A light floor robot runs on four small wheels: two pressed on a driven axle, two idling on plain pins. One design has to serve in all four places, with either side outward, so that nobody on the line can mix them up.

- Driven axle: steel seat 2.3 mm across, knurled, 8.2 long, ending at a 3.5 mm shoulder.
- Idler pins: plain steel, 2 mm, in a pocket 10.2 mm wide at their height.
- Tyre: soft, 8 mm wide, 24 mm outside and 17.5 mm inside before it is stretched on.
- Load about 1.5 N on each wheel. A driven tyre slips at about 11 mN m.
- Up to 153 rpm, with dust and hair about, and no oil on the pins.
- 400,000 a year.

Four hundred thousand wheels a year call for the cheapest good moulding. Polypropylene is cheap, runs dry on steel and gives a little when pressed over a knurl.

One bore does both jobs. At 2.25 mm it grips the driven seat by 0.05 mm and turns on the 2 mm pin with 0.25 mm of play, loose enough for dust. Both mouths have a lead-in.

The wheel is the same on both sides and parts in its middle plane, so it can go on either way round. The hub is 9 mm long, half a millimetre proud of the rim on each side. In the idler's pocket only the hub can touch, with 0.6 mm free each side.

The rim is 18 mm across, which stretches the tyre by half a millimetre. It is 1.3 mm thick near its edges and 1.5 mm at its middle, and joins the hub by a 1.4 mm web, so the wall is even and the rim stays round.

The model, in build123d:

```python
"""Wheel. Pressed on the knurled drive axle, and free on the idlers' thinner pins."""

import math
from build123d import *

DRAFT = 1  # degrees, slope's default; the wheel's walls get their draft from the section's points
LEAST_DRAFT = 0.6  # degrees, post's default; not used in the wheel
WHEEL_W = 8
RIM_D = 18
AXLE_END = 2.3
AXLE_GRIP = 0.05
UP = (Align.CENTER, Align.CENTER, Align.MIN)
CUT = Mode.SUBTRACT
MIDDLE = ((0, 0),)


def slope(degrees=DRAFT):
    return math.tan(math.radians(degrees))


def post(d, tip, root, places=MIDDLE, mode=Mode.ADD, draft=LEAST_DRAFT):
    """A round boss or core pin that is d across at height tip and widens toward height root."""
    h = abs(root - tip)
    radii = (d / 2, d / 2 + h * slope(draft))[::1 if tip < root else -1]
    with Locations(*[(x, y, min(tip, root)) for x, y in places]):
        if draft:
            Cone(*radii, h, align=UP, mode=mode)
        else:
            Cylinder(d / 2, h, align=UP, mode=mode)


def bore(d, z0, z1, places=MIDDLE):
    post(d, z0, z1, places, CUT, 0)


def pilot(d, mouth, end, places=MIDDLE, lead=0.3):
    """A straight hole with a lead-in at its mouth."""
    bore(d, mouth, end, places)
    post(d, mouth + math.copysign(lead, end - mouth), mouth, places, CUT, 45)


def turned(points, mode=Mode.ADD, rounds=(), at=(0, 0)):
    """A section of (radius, height) points, revolved; rounds: (point number, radius)."""
    with BuildSketch(Plane.XZ) as section:
        Polygon(*points, align=None)
        for k, r in rounds:
            fillet(section.vertices().sort_by_distance((*points[k], 0))[0], r)
    revolve(section.sketch.moved(Location(at)).faces(), Axis((*at, 0), (0, 0, 1)), mode=mode)


WHEEL_HUB = WHEEL_W + 1

with BuildPart() as wheel:
    r, w = RIM_D / 2, WHEEL_W / 2
    half = [(r + 0.05, 0), (r, w - 0.3), (r - 0.3, w), (r - 1.3, w), (r - 1.45, 0.7), (2.7, 0.7), (2.55, WHEEL_HUB / 2), (0, WHEEL_HUB / 2)]
    turned(half + [(x, -z) for x, z in half[:0:-1]])
    for side in (1, -1):
        pilot(AXLE_END - AXLE_GRIP, side * WHEEL_HUB / 2, 0)

result = wheel.part
```
